This part joins a borehole pump's stages to the motor below and lets in 30 l/min of sandy water. Heights are from the motor's top.
- Motor: 31.9 mm register, 5 mm high; M6 studs at 29 mm radius, at 45° and every 90°. Weight and thrust: 165 N; torque: 3.7 N m.
- Cable gland: 29 mm radius, 180°, nut 16.2 mm across corners. The cable rises outward.
- Oil plug: 21.5 mm radius, 90°, 10 mm across, 4 mm high.
- Coupling: 20 mm across, turning, up to 55.
- Screen: band of 74.6 mm bore between 9 and 52, with a tongue 23 mm wide at 180° that reaches down to 0.2; M3 screws at 30.5, at 83.5 and 96.5°.
- Pump tube: 75 × 1 mm, stands at 59. Round thread, 3.5 mm pitch, 1 mm deep. M4 lock screws at 76, at 0, 162 and 198°.
- First stage: stands at 85, clamped with 3.5 kN; its skirt, 68.4 mm inside, reaches 1 mm lower.
- 20,000 a year.

Tube and stages both act on the top spigot: the tube pulls it up and the stages press it down. The 3.5 kN closes there, and the legs carry only the motor's weight, thrust and torque. With about 490 mm² of leg the pull makes 165 / 490 = 0.34 MPa, so windows can take most of the circumference.

I sand-cast it in iron round one core, which forms windows and bore, then turn and paint it. The windows are 38 mm high. Three legs, 16 mm wide, stand at the outside and back the screen. The fourth, at the cable, is set inward to 20.5 mm radius, and a 25 mm notch in the flange clears the gland nut. The screen's tongue covers the notch but for (25 − 23) / 2 = 1 mm at each side. Sand still passes there, as it does through the screen's 2.5 mm holes, but nothing coarser than they let in.

The 32 mm bore fits the motor's register. Round the coupling it leaves π × (16² − 10²) = 490 mm², about 1 m/s at 30 l/min.

The tube seats on a 78 mm ring, which also keeps the screen from rising. A 68 mm pilot on the spigot centres the first stage. A blind pocket in the flange clears the oil plug.

The part in FreeCAD (millimetres):

```python
"""Intake bracket."""

import math

import FreeCAD as App
import Part
from FreeCAD import Vector

CLEARANCE = {3: 3.4, 4: 4.5, 6: 6.6}  # ISO 273 screw holes
EDGE = 0.5  # chamfer on turned rims
REGISTER_D = 32
BOLT_R = 29
STUD_ANGLES = (45, 135, 225, 315)
CABLE_ANGLE = 180
FILL_ANGLE = 90
FILL_R = 21.5
FILL_D = 12
PLUG_ROOM = 5
TAP_DEPTH = 9.2
FLANGE_R, FLANGE_H, RING_R, RING_Z, BRACKET_H = 41, 9, 39, 52, 59
WINDOW_Z, NOTCH_W, NOTCH_R = (11, 49), 25, 20.5
LEG_ANGLES, LEG_W, LEG_R = (0, 90, 270), 16, 27
SCREEN_R = 37.3
SEAM_ANGLE = 90
SEAM_SCREW = 6.5
SEAM_TAP = 6.5
TUBE_R = 37.5
PITCH = 3.5
SPIGOT_L, SPIGOT_R, ROOT_R, ROOT_W, RELIEF, CHAMBER_R, PILOT_R = 26, 36.3, 35.35, 1, 5, 24, 34
LOCK_ANGLES = (0, CABLE_ANGLE - 18, CABLE_ANGLE + 18)
LOCK_LOW = 17
NEST_H = 1
SPIGOT_THREAD = SPIGOT_L - NEST_H - 0.2
UP = Vector(0, 0, 1)


def polar(r, angle, z=0):
    return Vector(r * math.cos(math.radians(angle)), r * math.sin(math.radians(angle)), z)


def radial(r, angle, z):
    """A place on a round wall, its z pointing outward."""
    turn = App.Placement(Vector(), App.Rotation(UP, angle))
    return turn * App.Placement(Vector(r, 0, z), App.Rotation(Vector(0, 1, 0), 90))


def section(points):
    """Half section through (radius, z) points."""
    corners = [Vector(r, 0, z) for r, z in points]
    return Part.Face(Part.makePolygon(corners + corners[:1]))


def turned(points):
    """Solid of revolution about z from its half section."""
    return section(points).revolve(Vector(), UP, 360)


def rounded_box(length, width, height, r, base):
    """Box with round upright edges, base at the middle of its underside."""
    box = Part.makeBox(length, width, height, base - Vector(length / 2, width / 2, 0))
    return box.makeFillet(r, [e for e in box.Edges if e.BoundBox.ZLength > height / 2])


def tapped(d, pitch, depth):
    """The room of a blind tapped hole, down from z = 0."""
    core, floor = (d - pitch) / 2, depth + 2 * pitch
    return turned([(0, 1), (d / 2, 1), (d / 2, -depth), (core, -depth), (core, -floor), (0, -floor - 0.6 * core)])


def spigot():
    """The male round thread for the pump tube, with the pilot above it."""
    depth = SPIGOT_R - ROOT_R + 0.1
    groove = section([(ROOT_R, -ROOT_W / 2), (ROOT_R + depth, -ROOT_W / 2 - depth), (ROOT_R + depth, ROOT_W / 2 + depth),
                      (ROOT_R, ROOT_W / 2)])
    helix = Part.Wire(Part.makeHelix(PITCH, PITCH, ROOT_R))
    turn = helix.makePipeShell([groove.OuterWire], True, True)
    male = turned([(CHAMBER_R, 0), (ROOT_R - 0.2, 0), (ROOT_R - 0.2, RELIEF), (SPIGOT_R, RELIEF), (SPIGOT_R, SPIGOT_THREAD),
                   (PILOT_R, SPIGOT_THREAD), (PILOT_R, SPIGOT_L), (CHAMBER_R, SPIGOT_L)])
    for k in range(1, int(SPIGOT_L / PITCH) + 1):
        male = male.cut(turn.translated(Vector(0, 0, k * PITCH)))
    return male


def intake_room():
    """The windows between the bracket's legs and the cable notch in its flange."""
    low, height = WINDOW_Z[0], WINDOW_Z[1] - WINDOW_Z[0]
    room = Part.makeCylinder(FLANGE_R + 8, height, Vector(0, 0, low))
    leg = rounded_box(18, LEG_W, height, 4, Vector(LEG_R + 9, 0, low))
    for a in LEG_ANGLES:
        room = room.cut(leg.rotated(Vector(), UP, a))
    room = room.cut(rounded_box(10, LEG_W, height, 2, polar(NOTCH_R - 5, CABLE_ANGLE, low)))
    # the ends of the legs, without the outer rims
    ends = [e for e in room.Edges if e.BoundBox.ZLength < 0.01 and e.BoundBox.XLength < FLANGE_R]
    room = room.makeFillet(3, ends)
    notch = rounded_box(25.8, NOTCH_W, WINDOW_Z[0] + 7, 4, polar(NOTCH_R + 13, CABLE_ANGLE, -3))
    return room.fuse(notch)


def lock_screws(*heights):
    return [radial(TUBE_R, a, z) for z in heights for a in LOCK_ANGLES]


def seam_screws(r):
    return [radial(r, SEAM_ANGLE + side * SEAM_SCREW, (FLANGE_H + RING_Z) / 2) for side in (-1, 1)]


bore = REGISTER_D / 2
bracket = turned([(bore, 0), (FLANGE_R - EDGE, 0), (FLANGE_R, EDGE), (FLANGE_R, FLANGE_H - EDGE), (FLANGE_R - EDGE, FLANGE_H),
                  (SCREEN_R, FLANGE_H), (SCREEN_R, RING_Z), (RING_R - EDGE, RING_Z), (RING_R, RING_Z + EDGE),
                  (RING_R, BRACKET_H - EDGE), (RING_R - EDGE, BRACKET_H), (CHAMBER_R, BRACKET_H), (bore, RING_Z + 2)])
bracket = bracket.cut(intake_room())
bracket = bracket.fuse(spigot().translated(Vector(0, 0, BRACKET_H)))

plug = turned([(0, 0), (FILL_D / 2, 0), (FILL_D / 2, PLUG_ROOM), (0, PLUG_ROOM + 0.3 * FILL_D)])
bracket = bracket.cut(plug.translated(polar(FILL_R, FILL_ANGLE)))  # room for the fill plug's head
for a in STUD_ANGLES:
    bracket = bracket.cut(Part.makeCylinder(CLEARANCE[6] / 2, WINDOW_Z[0] + 1, polar(BOLT_R, a)))
for place in lock_screws(BRACKET_H + LOCK_LOW):
    bracket = bracket.cut(tapped(4, 0.7, TAP_DEPTH).transformed(place.toMatrix()))
for place in seam_screws(SCREEN_R):
    bracket = bracket.cut(tapped(3, 0.5, SEAM_TAP).transformed(place.toMatrix()))

result = bracket
Part.show(result)
```
